Needed: the first sun gear of a small gripper's reducer, on the end of the grip motor's shaft; 1,500 a year. Datum: the shaft's shoulder, level with the front bearing's outer face; mm.

- Shaft end 2.025 across and 4.6 long; the gear must stay on it without a screw.
- The gear also holds the bearing's inner ring, bore 3, against its face at 0, without touching the shield or outer ring.
- A fixed washer, bore 6.4, lies from 0 to 0.5.
- Three planets, 16 teeth, module 0.3, 20 deg, shift 0.25, run from 0.6 to 4.6 on a 4.8 radius. They are slid on from the far end.
- With a 48-tooth ring the stage must give 4.2:1.
- A carrier turns at 4.7 and beyond.
- Up to 28 mN m, both ways, at 4,600 rpm, in grease.

A ratio of 4.2 with 48 ring teeth asks for 15 on the sun. Unshifted, 15 teeth would be undercut and would mesh with these planets at 4.72 mm centres; a shift of 0.3 cures the undercut and suits the 4.8 mm orbit. The tips are 5.25 mm across, chamfered at the far end so the planets slide on.

At 28 mN m each planet takes about 4 N, roughly 15 MPa at the tooth root, so plain 42CrMo4 will do without case hardening. The blank is turned and reamed, and the bore is then honed to 2.016 to 2.020 mm, as a reamer does not surely hold 0.004 mm. A plain 2.0 mm bore would be too tight: 0.025 mm of press on the shaft works out at about 1,650 MPa of hoop stress, and 42CrMo4 bought hardened and tempered yields at about 900, so the gear would yield and swell. The 0.005 to 0.009 mm of press that the honed bore leaves keeps the hoop stress under 600 MPa, and at a friction of 0.1 still holds about 0.5 N m. A hub 0.6 mm long and 3.9 mm across bears on the inner ring only. It is just under the 3.93 mm tooth root, so the hob runs out over it freely.

CAD program (FreeCAD, mm):

```python
"""Motor pinion. The first sun; its hub and the rotor's shut the front bearing's inner ring in."""

import math

import FreeCAD as App
import Part
from FreeCAD import Vector

EDGE = 0.3
PRESSURE_ANGLE, BACKLASH = 20, 0.03
SUN = (0.3, 15, 0.3, 5.25)
PLANET_W = 4
CARRIER_T = 2.5
FLOAT = 0.1
STAGE_H = PLANET_W + CARRIER_T + 2 * FLOAT
OUTPUT_Z = 128.3  # underside of the last carrier
CARRIER_Z = [OUTPUT_Z - k * STAGE_H for k in (2, 1, 0)]
PLANET_Z = [z - FLOAT - PLANET_W for z in CARRIER_Z]
RING_Z = PLANET_Z[0]  # lower end of the housing
THRUST = (6.4, 19, 0.5)
WALL_TOP = RING_Z - FLOAT - THRUST[2]
PINION_BORE = 2.018  # honed to 2.016 to 2.020, a light press on the shaft's 2.025
PINION_HUB_D = 3.9


def polar(r, degrees):
    return Vector(r * math.cos(math.radians(degrees)), r * math.sin(math.radians(degrees)), 0)


def flank(gear, r0, r1, backlash):
    """Points (radius, degrees from the tooth's middle) of an involute flank."""
    module, teeth, shift, _ = gear
    angle = math.radians(PRESSURE_ANGLE)
    base = module * teeth / 2 * math.cos(angle)
    half = (math.pi / 2 + 2 * shift * math.tan(angle) - backlash / module) / teeth + math.tan(angle) - angle
    t0, t1 = (math.sqrt(max((r / base) ** 2 - 1, 0)) for r in (r0, r1))
    rolls = [math.sqrt(t0**2 + (t1**2 - t0**2) * (k / 4) ** 1.5) for k in range(5)]
    return [(base * math.hypot(1, t), math.degrees(half - t + math.atan(t))) for t in rolls]


def toothed(gear, root_d=None, tip_d=None, backlash=BACKLASH):
    """The outline of a spur gear, with a tooth on +x."""
    module, teeth, shift, tip = gear
    root, tip = (root_d or module * (teeth + 2 * shift - 2.5)) / 2, (tip_d or tip) / 2
    points, step = flank(gear, root, tip, backlash), 360 / teeth
    (start, foot), crest = points[0], points[-1][1]
    edges = []
    for a in (k * step for k in range(teeth)):
        rising, falling = Part.BSplineCurve(), Part.BSplineCurve()
        rising.interpolate([polar(r, a - w) for r, w in points])
        falling.interpolate([polar(r, a + w) for r, w in reversed(points)])
        if start > root + 0.001:
            edges.append(Part.makeLine(polar(root, a - foot), polar(start, a - foot)))
        edges.append(rising.toShape())
        edges.append(Part.Arc(polar(tip, a - crest), polar(tip, a), polar(tip, a + crest)).toShape())
        edges.append(falling.toShape())
        if start > root + 0.001:
            edges.append(Part.makeLine(polar(start, a + foot), polar(root, a + foot)))
        edges.append(Part.Arc(polar(root, a + foot), polar(root, a + step / 2), polar(root, a + step - foot)).toShape())
    return Part.Face(Part.Wire(edges))


def tooth_spaces(gear):
    """What the hob takes out of a turned blank."""
    disc = Part.Face(Part.Wire(Part.makeCircle(gear[3] / 2 + FLOAT / 4)))
    return disc.cut(toothed(gear, tip_d=gear[3] + FLOAT))


def lathe_section(*points):
    """Half the section of a turned piece, from (diameter, z)."""
    corners = [Vector(d / 2, 0, z) for d, z in points]
    return Part.Face(Part.makePolygon(corners + corners[:1]))


hub = RING_Z - WALL_TOP
top = hub + PLANET_W
section = lathe_section(
    (PINION_BORE, 0),
    (PINION_HUB_D, 0),
    (PINION_HUB_D, hub),
    (SUN[3], hub),
    (SUN[3], top - EDGE),
    (SUN[3] - 2 * EDGE, top),
    (PINION_BORE, top),
)
pinion = section.revolve(Vector(0, 0, 0), Vector(0, 0, 1), 360)
spaces = tooth_spaces(SUN).translated(Vector(0, 0, hub)).extrude(Vector(0, 0, PLANET_W))
pinion = pinion.cut(spaces)

result = pinion
Part.show(result)
```
